The foot of a suction pool cleaner stands on the floor, carries the body and lets a flexible disc turn round it. Sizes in mm; z from the floor, x to the rear, origin at the disc's centre.

- Disc: hole radius 46.4, 2.4 thick, underside at z 8.3, flat to radius 79. It turns freely, is changed by hand and must not fold up beside or behind the foot.
- Body: a plate at z 30 to 33 with the half outline (-60, 27), (-18, 62), (31, 62), (56, 46), (55, 39), (72, 28), mirrored in y. Above it a deck rises to z 36, with the half outline (-49, 23), (-14, 52), (28, 52), (67, 27).
- Up to 72 L/min passes from under the disc up into the body, with hard debris to 6 mm.
- It rubs on vinyl liner in chlorinated water.
- 50,000 a year.

The foot has to stretch over a rigid plate, take a disc and slide on vinyl, so it is injection moulded in TPU.

A slot at z 30 to 33 takes the body's plate, and a lip above it laps the plate by nearly 10 mm at the sides. No fastener is needed.

The disc's groove is 3.1 mm wide, which leaves 0.7 mm of play. The disc laps 5.6 mm into it, and stretches 12% to pass the 52 mm radius of the sole. Two lugs and two heels stand 0.5 mm above the disc and stop it folding up.

Eight channels cut the sole. They are 6.8 mm high, to pass 6 mm debris with some wear to spare. Seven are 16 mm wide and the rear one 30 mm, about 930 mm² in all, so 72 L/min runs at 1.3 m/s. The neck's wall is 2.2 mm.

CAD program (CadQuery, mm):

```python
"""Footpad."""

import math
import cadquery as cq

PLAY = 0.3
DISC_T = 2.4
DISC_SEAT_Z = 8.3  # of its underside at the foot
PAD_OUTLINE = [(-66, 29), (-20, 68), (34, 68), (63, 48), (61, 40), (77.5, 28.5)]
PAD_SHOULDER = [(-62.5, 27.5), (-18.5, 64.5), (33, 64.5), (59, 46.5), (57, 38.5), (74, 26.5)]
PAD_LIP = [(-51, 24), (-14.5, 54), (28.5, 54), (52, 39), (54, 37.5), (69, 28)]
PAD_Z, PAD_EDGE_ROUND = (27.7, 34.5), 3
NECK_R = 52
NECK_WALL = 2.2
GROOVE_R = 46
GROOVE_Z = (DISC_SEAT_Z - 0.2, DISC_SEAT_Z + DISC_T + 0.5)
MOUTH_R = 43
CHANNELS, CHANNEL_W, REAR_CHANNEL_W, CHANNEL_DEPTH = 8, 16, 30, 6.8
LUG_X, LUG_Y, LUG_WALL = (15, 34), 66, 3
HEEL_X, HEEL_Y = 55, 40
DECK_OUTLINE = [(-49, 23), (-14, 52), (28, 52), (67, 27)]
TONGUE_OUTLINE = [(-60, 27), (-18, 62), (31, 62), (56, 46), (55, 39), (72, 28)]
DECK_Z = 36
TONGUE_Z = (30, 33)
LEAF_DRAFT = 0.55


def lean(depth, angle=LEAF_DRAFT):
    return depth * math.tan(math.radians(angle))


def mirrored(half):
    """A closed symmetric outline from its half at positive y."""
    return [(x, -y) for x, y in half] + half[::-1]


def turned(points):
    """A half section (r, z) revolved about the Z axis."""
    return cq.Workplane("XZ").polyline(points).close().revolve(360, (0, 0, 0), (0, 1, 0))


def plan(half, z, grow):
    """A symmetric outline at height z. Its ends are a shallow V, as draft across the middle plane."""
    (x0, y0), (x1, y1) = half[0], half[-1]
    points = [(x0 - lean(y0), 0), *[(x, -y) for x, y in half], (x1 + lean(y1), 0), *half[::-1]]
    return cq.Workplane("XY", origin=(0, 0, z)).polyline(points).close().offset2D(grow, "intersection")


def footpad_room():
    """The hollow of the footpad from the mouth up, with the slot for the deck's tongue."""
    inside = NECK_R - NECK_WALL
    return (
        turned([
            (0, GROOVE_Z[0]),
            (MOUTH_R, GROOVE_Z[0]),
            (GROOVE_R - NECK_WALL, GROOVE_Z[1] + 2),
            (inside - 0.5, GROOVE_Z[1] + 4),
            (inside, TONGUE_Z[0] + 1),
            (0, TONGUE_Z[0] + 1),
        ])
        .union(plan(TONGUE_OUTLINE, TONGUE_Z[0], 0.05).extrude(TONGUE_Z[1] - TONGUE_Z[0]))
        .union(plan(DECK_OUTLINE, TONGUE_Z[0] + 1, PLAY).extrude(10))
    )


rim = (
    cq.Workplane("XY", origin=(0, 0, PAD_Z[0]))
    .polyline(mirrored(PAD_OUTLINE)).close()
    .extrude(PAD_Z[1] - PAD_Z[0])
    .edges("|Z").fillet(PAD_EDGE_ROUND + 1)
    .faces(">Z").edges().fillet(PAD_EDGE_ROUND)
    .faces("<Z").edges().fillet(PAD_EDGE_ROUND / 2)
)
# The lip rises from the rim to the level of the deck.
lip = (
    cq.Workplane("XY", origin=(0, 0, PAD_Z[1]))
    .polyline(mirrored(PAD_SHOULDER)).close()
    .workplane(offset=DECK_Z - PAD_Z[1])
    .polyline(mirrored(PAD_LIP)).close()
    .loft(ruled=True)
)
low, high = GROOVE_Z
neck = turned([
    (0, 0),
    (NECK_R - 1.5, 0),
    (NECK_R, 1.5),
    (NECK_R, low),
    (GROOVE_R, low),
    (GROOVE_R, high),
    (NECK_R - 0.5, high),
    (NECK_R, high + 0.5),
    (NECK_R, PAD_Z[0] + 1),
    (0, PAD_Z[0] + 1),
])
pad = rim.union(lip).union(neck)

# The lugs and heels keep the disc flat behind the foot; the lugs are open toward the tail.
x0, x1 = LUG_X
lug = [
    (0, NECK_R - 2),
    (x0, NECK_R - 4),
    (x0 + LUG_WALL, NECK_R - 5),
    (x0 + LUG_WALL, LUG_Y - LUG_WALL),
    (x1, LUG_Y - LUG_WALL + 0.3),
    (x1, LUG_Y - 0.3),
    (x0, LUG_Y),
    (x0, NECK_R + 0.5),
    (0, NECK_R + 0.2),
]
heel = [(x1 - 3, HEEL_Y), (HEEL_X, HEEL_Y - 0.3), (HEEL_X, HEEL_Y - LUG_WALL + 0.3), (x1, HEEL_Y - LUG_WALL)]
for side in (-1, 1):
    for block in (lug, heel):
        pad = pad.union(
            cq.Workplane("XY", origin=(0, 0, high))
            .polyline([(x, side * y) for x, y in block]).close()
            .extrude(PAD_Z[0] + 2 - high)
        )

mouth = turned([(0, 0), (GROOVE_R + 0.8, 0), (GROOVE_R + 0.4, CHANNEL_DEPTH - 1.5), (MOUTH_R, low), (0, low)])
pad = pad.cut(footpad_room()).cut(mouth)

# The rear channel is wider and takes the place of the one on +x.
step = 360 / CHANNELS
channels = (
    cq.Workplane("XY")
    .polarArray(GROOVE_R, step, step, CHANNELS - 1, fill=False)
    .rect(24, CHANNEL_W)
    .extrude(CHANNEL_DEPTH, taper=5)
)
rear_channel = (
    cq.Workplane("XY")
    .center(GROOVE_R - 2, 0)
    .rect(28, REAR_CHANNEL_W)
    .extrude(CHANNEL_DEPTH, taper=5)
)

result = pad.cut(channels).cut(rear_channel)
```
